Needed: the large gear of a quadcopter's rotor drive, 800,000 a year. It sits on the lower end of the rotor shaft, and every gram costs flying time.

Heights are from the upper face of the shaft's head.
- Shaft: head 3.2 mm across; above it a knurled seat, 2.1 mm in diameter and 2.4 mm long; then 2 mm plain.
- A bronze bush, 4 mm outside and 2 mm bore, has its lower face at 2.7 mm. Rotor lift, 0.6 N, pulls this gear up against it while turning; at rest the shaft sinks by 0.4 mm.
- Pinion: acetal, 11 teeth, module 0.4, 20 degrees, shift +0.3, from -0.5 to 2.5 mm, axis 12.2 mm away.
- Between -1 and 2.7 mm, nothing else comes nearer than 10.5 mm to the shaft axis.
- 8,400 rpm at 5.5 mN m; 9.3 mN m when the rotor is blocked.
- Runs dry, in ordinary room air; backlash about 0.12 mm.

With module 0.4 and 12.2 mm between centres, the pinion's 11 teeth leave 50 for this gear, shifted by -0.3 to match. It measures 20.5 mm over the tips, inside the 10.5 mm radius.

I mould it in nylon 6, which runs dry against acetal. Nylon swells in damp air, by perhaps 0.6%. That is 0.06 mm on the radius, and takes only about 0.04 mm of the 0.12 mm backlash.

The teeth are 2.4 mm wide, always within the pinion's face. To save mass the web is gone: a rim 1.2 mm thick under the teeth hangs on five spokes, 1.2 mm wide and 1.4 mm high. The hub is 4.4 mm across and 2.6 mm high, so it stands above the teeth, and its end face alone runs on the bush. Its bore of 2.06 mm presses on the knurl, down to the shaft's head.

CAD program (CadQuery, mm):

```python
"""Gear."""

import math
import cadquery as cq

PRESS = 0.04  # interference of the bore on the shaft's knurled seat
MODULE = 0.4
GEAR_TEETH = 50
SHIFT = 0.3
BACKLASH = 0.12
GEAR_W = 2.4
GEAR_HUB_D = 4.4
GEAR_HUB_H = 2.6
GEAR_RIM_R = 8.2
SPOKES = 5
SPOKE = (1.2, 1.4)
SHAFT_SEAT_D = 2.1


def bore(d, depth, lead=0.3):
    """A hole with a lead-in at its mouth."""
    r = d / 2
    return (
        cq.Workplane("XZ")
        .polyline([(0, 0), (r + lead, 0), (r, lead), (r, depth), (0, depth)])
        .close()
        .revolve(360, (0, 0, 0), (0, 1, 0))
    )


def teeth(count, shift):
    """Involute teeth of 20 degrees, one of them on +x."""
    pressure, pitch = math.radians(20), MODULE * count / 2
    base, tip, root = pitch * math.cos(pressure), pitch + MODULE * (1 + shift - 0.05), pitch - MODULE * (1.25 - shift)
    involute = lambda r: math.tan(a := math.acos(min(base / r, 1))) - a
    thick = MODULE * (math.pi / 2 + 2 * shift * math.tan(pressure)) - BACKLASH / 2
    half = lambda r: thick / (2 * pitch) + involute(pitch) - involute(r)
    start, step = max(base, root), 2 * math.pi / count
    middle = (start + tip) / 2
    at = lambda r, a: (r * math.cos(a), r * math.sin(a))
    outline = cq.Workplane("XY").moveTo(*at(root, half(start) - step))
    for a in (k * step for k in range(count)):
        outline = outline.lineTo(*at(root, a - half(start)))
        if root < start:
            outline = outline.lineTo(*at(start, a - half(start)))
        outline = (
            outline.threePointArc(at(middle, a - half(middle)), at(tip, a - half(tip)))
            .lineTo(*at(tip, a + half(tip)))
            .threePointArc(at(middle, a + half(middle)), at(start, a + half(start)))
        )
        if root < start:
            outline = outline.lineTo(*at(root, a + half(start)))
    return outline.close()


def make_gear():
    rim = teeth(GEAR_TEETH, -SHIFT).moveTo(0, 0).circle(GEAR_RIM_R).extrude(GEAR_W)
    spokes = (
        cq.Workplane("XY")
        .polarArray(GEAR_RIM_R / 2 + 0.5, 0, 360, SPOKES)
        .box(GEAR_RIM_R - 0.5, *SPOKE, centered=(True, True, False))
    )
    hub = cq.Workplane("XY").circle(GEAR_HUB_D / 2).extrude(GEAR_HUB_H)
    return rim.union(spokes).union(hub).cut(bore(SHAFT_SEAT_D - PRESS, GEAR_HUB_H, 0.2))


result = make_gear()
```
